The rear of a robot's waist drive, 112 mm across with a 90 mm bore and six M5 threads on 102 mm, must be closed, and the closure must also carry the joint's second bearing, 25 × 37 × 7, with about 1.5 kN of radial load. Measured from the drive's rear face, that bearing starts at 9 mm, where a fixed plate also begins, past which the drive and its screw heads swing through 50°. Inside, a bundle of cores comes out of the hollow shaft and turns to a notch in the housing's rim, for which it needs 2 mm beyond the face within 37 mm of the axis; 20 are needed a year.

Bearing seat and centring spigot must be true to each other, so I turn both in one chucking, from 6061-T6 bar.

The flange is 4 mm thick. M5 button heads on it end at 6.75 mm and pass the plate with 2.25 mm to spare. A flat 4 mm disc would leave the cores no room, so the middle is raised by 3 mm over a diameter of 88 mm and hollowed to 80 mm. That gives 3 mm beyond the face under a 4 mm roof, and still leaves 2 mm to the plate.

The stub has a 28 mm shoulder at 9 mm and then a 25.01 mm journal, 7 mm long, on which the inner ring sits tight. The load acts 3.5 mm from the shoulder: 5.3 N m on a solid 25 mm section, or about 3.4 MPa.

The model, in CadQuery:

```python
"""Waist cover."""

import cadquery as cq

BEARING = (25, 37, 7)                           # bearing 6805
D, LENGTH, BAY = 112, 103, 90
RING_PCD, RING_M, COUNT = 102, 5, 6
BEARING_FIT = 0.01
SLIP = 0.04
LEAD = 0.4                                      # lead-in chamfers
WAIST_FORK_SPAN = 112
WAIST_COVER_T = 4
WAIST_DOME, WAIST_RECESS = (88, 3), 80          # the waist cover's raised middle, and the room under it in which the harness turns


def section(points):
    """Half the section of a round piece, from (diameter, z)."""
    return cq.Workplane("XZ").polyline([(d / 2, z) for d, z in points]).close()


def bay_fit():
    """The diameter of what slides into a housing's rear; the largest scatters most."""
    return BAY - 2 * SLIP


def cover_points(thick, bearing, gap):
    journal, spigot, end = bearing[0] + BEARING_FIT, bay_fit(), thick + gap + bearing[2]
    d, rise = WAIST_DOME
    middle = [(d + 2, thick), (d, thick + 1), (d, thick + rise - LEAD), (d - 2 * LEAD, thick + rise), (journal + 3, thick + rise)]
    return [(0, -1), (spigot - 0.6, -1), (spigot, -0.7), (spigot, 0), (D - 0.6, 0), (D, 0.3), (D, thick - 0.3), (D - 0.6, thick), *middle, (journal + 3, thick + gap), (journal, thick + gap), (journal, end - 0.5), (journal - 0.6, end), (0, end)]


WAIST_COVER = (WAIST_COVER_T, BEARING, WAIST_FORK_SPAN - LENGTH - WAIST_COVER_T)


def make_rear_cover(thick, bearing, gap):
    """Closes a drive that hangs in a fork; its stub carries the idler's bearing."""
    cover = section(cover_points(thick, bearing, gap)).revolve(360, (0, 0), (0, 1))
    screws = (
        cq.Workplane("XY")
        .polarArray(RING_PCD / 2, 0, 360, COUNT)
        .circle((RING_M + 0.3) / 2)
        .extrude(thick)
    )
    recess = cq.Workplane("XY", origin=(0, 0, -1)).circle(WAIST_RECESS / 2).extrude(WAIST_DOME[1] + 1)
    return cover.cut(screws).cut(recess)


result = make_rear_cover(*WAIST_COVER)
```
